Background: a toy robot's cross axles run in plain beam holes and need something that keeps them, and what they carry, in place.

Requirements
- Grips a cross axle, 4.8 mm across with 1.8 mm arms, anywhere along its length; pushed on and pulled off by fingers.
- Runs against a beam whose 4.9 mm hole has a recess 6.2 mm across. It must bear on the face outside that recess.
- The tightest place is 4.0 mm long, between a castor's top beam and the deck above it. There it also carries the robot's nose, up to 12 N along the axle, while the castor swings.
- Neighbouring axles may lie 8 mm away.
- Five in each robot, 500,000 a year.

The 4.0 mm gap sets the length: 3.9 mm. The diameter has to lie between the 6.2 mm recess and the 8 mm grid, and 7.4 mm leaves a ring 0.6 mm wide on the beam's face. That is 12.8 mm², so the 12 N nose load presses with 0.9 MPa, which ABS takes dry at a castor's slow swing.

The cross hole is 0.02 mm a side under the axle and runs straight through, so the whole length grips. Between two 1.1 mm flanges the body narrows to 6.8 mm, which gives a fingernail an edge to pull on. That waist calls for a mould split along the axis, with a cross-shaped core from each end. Both ends are alike, so it cannot be fitted the wrong way round.

The model, in OpenSCAD:

```openscad
// Bush.

$fn = 96;

PITCH = 8.0;
GAP = 0.1;  // a piece ends this far inside its grid cell
CLUTCH = 0.02;  // interference a side of every stud, pin and axle; the system's moulds hold 0.01
WIDE = PITCH - 2 * GAP;  // a piece one stud wide
AXLE_D = 4.8;
AXLE_ARM = 1.8;
BUSH_D = 7.4;
BUSH_WAIST = 6.8;
BUSH_FLANGE = 1.1;

module cross(d, arm) {
    intersection() {
        union() {
            square([d + 1, arm], center = true);
            square([arm, d + 1], center = true);
        }
        circle(d = d);
    }
}

// Grips a cross axle all round.
module cross_hole(z0, z1) {
    translate([0, 0, z0])
        linear_extrude(z1 - z0)
            cross(AXLE_D - 2 * CLUTCH, AXLE_ARM - 2 * CLUTCH);
}

module spool(length) {
    a = length / 2;
    r = BUSH_D / 2;
    waist = BUSH_WAIST / 2;
    // An outline of (radius, z) revolved about z.
    rotate_extrude()
        polygon([
            [0, -a],
            [r, -a],
            [r, BUSH_FLANGE - a],
            [waist, BUSH_FLANGE + 0.4 - a],
            [waist, a - BUSH_FLANGE - 0.4],
            [r, a - BUSH_FLANGE],
            [r, a],
            [0, a]
        ]);
}

module bush() {
    difference() {
        spool(WIDE / 2);
        cross_hole(-PITCH, PITCH);
    }
}

bush();
```
